This block slides sideways on two fixed rods and carries a sampler's cantilever arm. Datum: lower rod's axis, at the arm screw's x; x right, y back, z up, in mm.

- Fixed rods along x: 12 mm at (y, z) = (0, 0), 10 mm at (9.5, 72.5), each in two bushes 10 long with 1 mm walls.
- Arm rods along y, 10 mm: (x, z) = (-10, 18) and (-18, 71).
- NEMA 17 motor on the back, y = 18; screw at (0, 33).
- Stops meet x = -27, x = 43 and y = -12.
- M3 points: belt plate, on the back, (1, -14.5) and (1, -1.5); arm's side plate, on x = -27, y = -5 and 11, z = 19 and 51; on top, z = 89, (x, y) = (-6.5, 5), (-6.5, 13), (-23, -8.5), (-15, -8.5), (9, 3), (29, 3).
- Load: 3.3 N m pitching, 33 N from the belt.
- Dry indoor air; 800 a year.

Everything on the arm takes its direction from this piece, so I mill it from one block of 6061-T6, 70 x 30 x 110 mm, and ream both bush bores in one set-up. The stops and the motor's face fix its length and depth.

The bushes sit at the ends of each bore, 60 mm apart between middles. The pitching moment becomes 3.3 / 0.0725 = 46 N on each rod, which is little for them.

The arm rods are bonded 12 mm deep in seats 0.03 mm over size. A smaller hole runs 1 mm deeper than each seat, to clear the reamer's tip.

The motor stands on its corner. Set square, one of its screws would lie 5.5 mm from the lower arm rod's axis and cut into that rod's seat. Its screw heads are sunk 4 mm into the front, out of the head's way.

A notch of 16 x 56 mm in the right side, between the bush bores, takes off 16 × 56 × 30 mm³, or 73 g.

The part in CadQuery (millimetres):

```python
"""Carriage. The brief's datum lies at (-89, 304, 171) here; the axes point the same way."""

import math
import cadquery as cq

SIDES = (-1, 1)
PITCH = {3: 0.5}
CORE = {3: 2.5}  # tap drills
CLEAR = {3: 3.4}
NEMA = {17: (42.3, 31)}  # flange, square of the screws
PILOT = 22.1  # bore for a motor's 22 mm pilot
SENSOR_PITCH = 8
SENSOR_BACK = 12.5
X_SENSOR_DEEPER = 8
FIT = 0.03  # seats are reamed so much under size to grip a dowel, or over size for a ground rod to slide or to be bonded
X_ROD, X_TOP_ROD = (12, 304, 171), (10, 313.5, 243.5)  # diameter, y, z
BELT_Z = 163
BELT_CLAMP_X = -88
BELT_CLAMP_PITCH = 13
CARRIAGE_X, CARRIAGE_Y, CARRIAGE_Z, CARRIAGE_NOTCH = (-116, -46), (292, 322), (150, 260), (-62, 180, 236)
Y_SCREW, Y_RODS, ROD_D, ROD_SEAT = (-89, 204), [(-99, 189), (-107, 242)], 10, 12  # x and z
SPINE_SCREWS = [(z, y) for y in (299, 315) for z in (190, 222)]
X_HOME_Y, Y_HOME = 313, (-108, 283)
BRACKET_SCREWS = [(-80, 307), (-60, 307)]
LEAD_IN = 0.4


def pair(middle, dx, dy):
    return [(middle[0] + s * dx / 2, middle[1] + s * dy / 2) for s in SIDES]


def tapped(places, size, depth):
    """Threads at their major diameter; a blind one is drilled three pitches deeper."""
    return places.cboreHole(CORE[size], size, depth, depth + round(3 * PITCH[size], 1))


X_SENSOR_SCREWS = pair((CARRIAGE_X[0] + SENSOR_BACK + X_SENSOR_DEEPER, X_HOME_Y), 0, SENSOR_PITCH)
Y_SENSOR_SCREWS = pair((Y_HOME[0], Y_HOME[1] + SENSOR_BACK), SENSOR_PITCH, 0)

(left, right), (front, back), (low, high), (notch, notch_low, notch_high) = CARRIAGE_X, CARRIAGE_Y, CARRIAGE_Z, CARRIAGE_NOTCH

# Each plane faces out of the side that is drilled
from_left = cq.Workplane("ZY", origin=(left, 0, 0))
from_right = cq.Workplane("YZ", origin=(right, 0, 0))
from_front = cq.Workplane("XZ", origin=(0, front, 0))
from_motor = cq.Workplane("XZ", origin=(Y_SCREW[0], front, Y_SCREW[1]))
from_belt = cq.Workplane("ZX", origin=(BELT_CLAMP_X, back, BELT_Z))
from_top = cq.Workplane("XY", origin=(0, 0, high))

carriage = (
    cq.Workplane("XY", origin=(left, front, low))
    .box(right - left, back - front, high - low, centered=False)
    .edges("|Y")
    .fillet(2)
    .cut(
        cq.Workplane("XY", origin=(notch, front, notch_low))
        .box(right - notch, back - front, notch_high - notch_low, centered=False)
    )
)

for d, y, z in (X_ROD, X_TOP_ROD):  # for wrapped bushes
    carriage = carriage.copyWorkplane(from_right).pushPoints([(y, z)]).hole(d + 2)

carriage = (
    carriage.copyWorkplane(from_front)
    .pushPoints(Y_RODS)
    .cboreHole(ROD_D - 0.3, ROD_D + FIT, ROD_SEAT, ROD_SEAT + 1)
    .copyWorkplane(from_front)
    .pushPoints([Y_SCREW])
    .hole(PILOT)
)

# A chamfer at the mouth of each reamed seat
carriage = (
    carriage.faces("<X or >X or <Y or >Y")
    .edges("%CIRCLE")
    .filter(lambda e: e.radius() > 3)
    .chamfer(LEAD_IN)
)

# The motor stands on a corner
carriage = (
    carriage.copyWorkplane(from_motor)
    .polarArray(NEMA[17][1] / math.sqrt(2), 0, 360, 4)
    .cboreHole(CLEAR[3], 2 * 3, 4)
)

carriage = tapped(carriage.copyWorkplane(from_belt).rarray(BELT_CLAMP_PITCH, 1, 2, 1), 3, 6)
carriage = tapped(carriage.copyWorkplane(from_left).pushPoints(SPINE_SCREWS), 3, 7)
carriage = tapped(
    carriage.copyWorkplane(from_top).pushPoints(X_SENSOR_SCREWS + Y_SENSOR_SCREWS + BRACKET_SCREWS), 3, 5.5
)

result = carriage
```
